Each side of a robot's head ends in a flat ear face with a round opening, and this part closes it and holds a 40 mm loudspeaker, 12 mm deep, that must be heard outside. The opening is 28.8 mm in radius at the ear face and widens along the shell's inside to 33.3 mm, 4 mm further in; the shell's outer edge there has a radius of 32.6 mm. The head splits into a front and a back half through the opening's middle, and the back half has a notch 8.3 mm wide, reaching out to a radius of 31 mm. From the split, each half's ear face leans inward by 2°, so at the very front and back it lies 1 mm deeper, and the opening's radius there is 30.1 mm. Children will pick at it, so it should have no visible fixings and must not pull out or turn; make 400 a year.

The opening widens inward, and that holds the cap for nothing: behind the ear face it flares from 28.6 to 33.2 mm radius, like the shell's inside. Laid into the front half, it is trapped when the back half closes, and it can't be pulled out. A key 8 mm wide sits in the notch and sets the cap's angle, but it can't stop a hard twist alone. The leaning ear face leaves it a wedge of only 0.9 by 0.7 mm to bear on, about 0.3 mm²; the shell's ABS yields there at 40 MPa, or 13 N, which is 0.4 N m at a radius of 30 mm. So the flare is also bedded on double-sided tape in the front half: about 500 mm² at 0.08 MPa hold 40 N, or 1.2 N m.

Outside, a shallow dome of 32 mm radius stands 11.5 mm proud and covers the opening's edge. Its rim is flat, so it stands 0.1 mm off the ear face at the split but about 1.2 mm at the front and back. A fingernail gets under it there, but the flare still reaches 3 mm behind the shell. It is 2 mm thick at the crown.

The speaker slides in from behind into a 40.6 mm bore, up to a step 2 mm wide, and is glued there, as nothing else keeps it from sliding back. Eight holes of 2.5 mm, grouped toward the back of the head, let the sound out and keep fingers away from the cone.

The groove between the dome's rim and the flare, with the key in it, would need a mould with moving parts. Printing in PA12 avoids that at this number, and paint gives the finish.

The part in build123d (millimetres):

```python
"""Ear cap. Its cone is bedded on tape in the face shell and keyed in the back shell. Origin on the head's axis, in the ear face; +x is to the back."""

import math
from build123d import *

def polar(radius, *angles):
    return [(radius * math.cos(math.radians(a)), radius * math.sin(math.radians(a))) for a in angles]


EASE = 0.3  # play of a printed fit
EAR_X, EAR_R, EAR_TIP = 98.5, 32, 110
EAR_KEY_R, EAR_KEY_W = 30.7, 8
SPEAKER_D, SPEAKER_X = 40, 99

tip, seat, bore = EAR_TIP - EAR_X, SPEAKER_X - EAR_X, SPEAKER_D / 2 + EASE
with BuildPart() as part:
    with BuildSketch(Plane.XZ):
        with BuildLine():
            TangentArc((0, tip), (EAR_R, 0.9), tangent=(1, 0))
            Polyline((EAR_R, 0.9), (EAR_R, 0.1), (28.6, 0.1), (33.2, -4), (33.2, -5), (bore, -5), (bore, seat), (bore - 2, seat), (bore - 2, tip - 5.5))
            TangentArc((0, tip - 2), (bore - 2, tip - 5.5), tangent=(1, 0))
            Line((0, tip - 2), (0, tip))
        make_face()
    revolve(axis=Axis.Z)
    with Locations((EAR_KEY_R, 0, 0.5)):
        Box(4, EAR_KEY_W, 4, align=(Align.MAX, Align.CENTER, Align.MAX))
    with Locations(*polar(15, -48, -24, 0, 24, 48), *polar(10, -36, 0, 36)):
        Hole(1.25)  # sound holes

result = part.part
```
